A cart's wheel axle is 1,485 mm long, but the lathe takes only 1,000 between centres. The axle therefore has two solid end pieces and this middle piece.

- From the axle's middle, each end piece begins at 195 mm. Its first 140 mm are 100.08 mm in diameter and are held by this part for good, without play.
- A gearbox hub with a 100 mm bore and a 120 mm face slides over one end piece and must find a shoulder 335 mm from the middle.
- The axle turns at 21 rpm under a bending moment of 5.4 kN m and passes up to 1.9 kN m of torque.
- Nothing else comes within 110 mm of the axis.
- Two per cart, 40 a year, in a dusty workshop.

A thick-walled S355 tube, 140 x 25 mm and 670 long, fits the lathe and needs only facing and boring. Its end faces lie at 335 mm and form the shoulder for the gearbox hub.

Each end is bored to 100 mm for a depth of 140, with a small lead-in. The 90 mm bore beyond it gives the end piece a step to bottom on, which sets the axle's length.

The 0.08 mm of interference makes about 40 MPa of pressure. At a friction of 0.12 the joint holds roughly 10 kN m of torque, five times what is asked, so it needs no key. With the tube some 160 K warmer than the end piece, it slips on with 0.1 mm to spare.

At the bored ends the wall is 20 mm thick, and 5.4 kN m bends it with 27 MPa. The shrink fit's own hoop stress, about 125 MPa, is larger but steady.

The model, in build123d:

```python
"""Axle tube."""

from build123d import *

TUBE_Y, TUBE_D, TUBE_BORE, STUB_D, SPIGOT = 335, 140, 90, 100, 140
STUB_Y = TUBE_Y - SPIGOT


def turned(profile):
    """A solid of revolution about z through the points (radius, z)."""
    with BuildPart() as part:
        with BuildSketch(Plane.XZ):
            Polygon(*profile, align=None)
        revolve(axis=Axis.Z)
    return part.part


TUBE_SEAT = [(STUB_D / 2 + 0.5, TUBE_Y), (STUB_D / 2, TUBE_Y - 1), (STUB_D / 2, STUB_Y), (TUBE_BORE / 2, STUB_Y)]  # the stub bottoms in it

half = [(TUBE_D / 2, TUBE_Y), *TUBE_SEAT]

result = turned([*half, *[(r, -z) for r, z in half[::-1]]])
```
